The hydraulic unit of a 3 t floor jack rocks on a cross shaft at the rear, and this shaft also ties the side plates together.

Measured from the jack's middle, the unit's iron boss reaches 51.4 mm to each side and has a 24 mm bore. The boss is stiff out to its ends. Doublers run from 52 to 60 mm and plates from 60 to 65 mm; both have 18 mm holes. Plate thickness varies a little with the stock, yet the plates must always be clamped tight. Outside go M12 nuts, 10.8 mm high, on 2.5 mm spring washers.

The ram's reaction is 109 kN, always rearward, and the unit swings a few degrees each lift. The place is damp and salty. 50,000 a year.

Half the reaction, 55 kN, crosses from boss to frame at each end. The body is 23.8 mm in diameter and 104 mm long, so its shoulders set the doublers' distance and leave the boss 0.6 mm a side. The ends step down to 17.8 mm, where shear is 55 kN / 249 mm² = 220 MPa.

These steps stop 0.8 mm inside the plates' outer faces. If they came out flush, a thin plate would be left loose under its nut.

The shaft is 23MnB4, cold headed: both ends are extruded in three blows and the M12 threads rolled. Each step is smaller than the last, so nothing needs cutting. It is hardened to 38 HRC, because the boss cannot keep all bending out of the middle, and zinc plated against salt. The threads end 80.5 mm from the middle, 2 mm beyond the nuts.

The part in FreeCAD (millimetres):

```python
"""Rear spindle."""

import FreeCAD as App
import Part
from FreeCAD import Vector

PLAY = 0.2
HALF = 60  # to a plate's inner face
PLATE_T = 5
OUTSIDE = HALF + PLATE_T
SPINDLE_D = 24
SPINDLE_END = 18
SPINDLE_SET_BACK = 0.8  # its step ends inside the plate, so that the nut clamps plate and doubler at their thinnest
REAR_DOUBLER_T = 8


def both_ends(half):
    """The profile of a pin that is alike at both ends."""
    return [(r, -z) for r, z in reversed(half)] + half


def nut_end(d, shoulder, end):
    """A shaft's end: shoulder, neck and rolled M12 thread."""
    return [(d / 2, shoulder - 0.8), (d / 2 - 0.8, shoulder), (5.43, shoulder), (5.43, shoulder + 2), (6, shoulder + 2), (6, end - 1), (5, end), (0, end)]


SPINDLE_PROFILE = both_ends([*(((d - PLAY) / 2, HALF - REAR_DOUBLER_T) for d in (SPINDLE_D, SPINDLE_END)), *nut_end(SPINDLE_END - PLAY, OUTSIDE - SPINDLE_SET_BACK, OUTSIDE + 15.5)])

outline = Part.makePolygon([Vector(r, 0, z) for r, z in SPINDLE_PROFILE + SPINDLE_PROFILE[:1]])
result = Part.Face(outline).revolve(Vector(0, 0, 0), Vector(0, 0, 1), 360)
Part.show(result)
```
